- **Job:** keep dust out between a drive's plastic cover and the flat metal bracket it is screwed to. Wiping only, no hosing down.
- **Datum:** the drive's axis; x across, y up, in mm.
- **Cover's foot:** 83 wide, from y = −50 to 48, with R8 lower corners. Above that, R13.5 hollows narrow it to a neck 56 wide, which ends at y = 59.7. The neck is open at its top for the drive's leads; a rubber grommet shuts it round them and presses on the gasket, which must therefore run right across the neck.
- **Bracket's pocket:** 73 square with R12 corners, centred on the axis. It must stay open for the drive.
- **Gap:** four round feet on the cover, 6 in diameter, at x = ±35 and y = ±41.5, land on the bracket and hold the two faces 1 mm apart.
- **Force:** four M3 screws through the feet must close the gap without bending the plastic.
- **Temperature:** up to 65 °C.
- **Number:** 360 a year.

The feet set the gap at 1 mm, so the seal only has to fill it and push back gently. Closed-cell foam 1.5 mm thick does that: it is squeezed by a third, which four small screws manage without bending the cover.

The outline follows the cover's foot, and the 73 mm window follows the pocket. That leaves a strip 5 mm wide along the sides.

The feet must touch metal, not foam. The four holes are therefore 6.6 mm, 0.3 mm clear all round, and the foam still surrounds each of them by about 3 mm at the thinnest.

Cutting from sheet by laser needs no die.

CAD program (CadQuery, mm):

```python
"""Cover gasket. It keeps dust out between the cover and the bracket, and is not for hosing down. The origin is on the drive's axis; z = 0 is the face on the bracket."""

import cadquery as cq

BRACKET_W = 83
BRACKET_DROP = 50
BRACKET_R = 8
POCKET = 73
POCKET_R = 12
COVER_SCREWS = [(x, y) for x in (-35, 35) for y in (-41.5, 41.5)]
GASKET_T = 1.5
FOOT_D = 6
HOOD_TOP = 48
NECK_W = 56
NECK_TOP = 59.7


def cover_outline(thickness):
    """The cover's foot with its neck, as a plate of the given thickness."""
    sweep = (BRACKET_W - NECK_W) / 2
    neck_sides = (
        cq.Workplane("XY")
        .pushPoints([(-BRACKET_W / 2, HOOD_TOP + sweep), (BRACKET_W / 2, HOOD_TOP + sweep)])
        .circle(sweep)
        .extrude(thickness)
    )
    return (
        cq.Workplane("XY")
        .box(BRACKET_W, BRACKET_DROP + NECK_TOP, thickness, centered=(True, False, False))
        .translate((0, -BRACKET_DROP, 0))
        .edges("|Z")
        .edges("<Y")
        .fillet(BRACKET_R)
        .cut(neck_sides)
    )


pocket = (
    cq.Workplane("XY")
    .rect(POCKET, POCKET)
    .extrude(GASKET_T)
    .edges("|Z")
    .fillet(POCKET_R)
)
screw_holes = (
    cq.Workplane("XY")
    .pushPoints(COVER_SCREWS)
    .circle(FOOT_D / 2 + 0.3)
    .extrude(GASKET_T)
)

gasket = cover_outline(GASKET_T).cut(pocket).cut(screw_holes)

result = gasket
```
